Between a bought swivel caster and its two vertical guide rods, a cart needs one connecting piece that rides up and down with the wheel. The datum is the middle of the caster's top plate, on its upper face. That plate is 85 mm across and 100 mm along, 3 mm thick, with holes for M8 at 60 x 80 mm. It is held by M8 x 14 hexagon bolts on lock washers 2.5 mm thick.

The rods are 16 mm in diameter, tapped M8 at the foot, and stand at x ±22 mm. Their screws are ISO 7380 M8 x 16, with button heads 14 mm wide and 4.4 mm high. Bushes fixed in the frame set their exact spacing. A spring of 22 mm outside diameter sits round each rod and presses down with 14.5 N. A 28 mm cross pipe lies 40 mm behind the datum, with its underside 21 mm up. The wheel must be able to rise at least 10 mm, and then the piece bears on that pipe. Twenty are made a year, for a dry hall.

The height budget decides the thickness. There are 21 mm below the pipe and at least 10 must stay free for travel, so a 10 mm steel plate leaves 11 mm. It has the caster plate's own 85 x 100 outline, which puts its rear edge 10 mm past the pipe's centre, so the pipe's line of contact lies well inside the edge at the end of the rise. It crosses the two rear bolt holes and bears on the face beside them.

Four M8 threads at 60 x 80 go through the plate. The caster bolts up into them, with no nuts to hold above. No bolt may stand out on top, where the pipe comes down: less 2.5 mm of washer and 3 mm of caster plate, an M8 x 14 reaches 8.5 mm in and ends 1.5 mm below the face. An M8 x 16 would stand out by 0.5 mm.

The rods are screwed on from below. Counterbores 16 mm wide and 5 mm deep sink the screw heads, so that the caster plate lies flat. Their 9 mm holes leave 0.5 mm all round an M8 screw, so the rods find their spacing in the bushes before they are tightened.

The blank is laser cut, then drilled, counterbored and tapped from one side, and zinc plated.

CAD program (build123d, mm):

```python
"""Centre carrier."""

from build123d import *

CLEAR = {3: 3.4, 4: 4.5, 5: 5.5, 6: 6.6, 8: 9, 10: 11}  # ISO 273 clearance holes
CASTER_PLATE = (85, 100)
CASTER_HOLES = (60, 80)
GUIDE_X = 22
CARRIER_T, CARRIER_SINK = 10, (16, 5)


def grid(across, along):
    return [(i * across / 2, j * along / 2) for i in (-1, 1) for j in (-1, 1)]


def pair(x, y, across=0, along=0):
    return [(x + s * across / 2, y + s * along / 2) for s in (-1, 1)]


with BuildPart() as carrier:
    with BuildSketch():
        RectangleRounded(*CASTER_PLATE, 6)
    extrude(amount=CARRIER_T)
    with Locations(*grid(*CASTER_HOLES)):
        Hole(4)  # M8
    with Locations(*[Location((*p, 0), (180, 0, 0)) for p in pair(0, 0, across=2 * GUIDE_X)]):  # the rods find their places in the bushes
        CounterBoreHole(CLEAR[8] / 2, CARRIER_SINK[0] / 2, CARRIER_SINK[1])

result = carrier.part
```
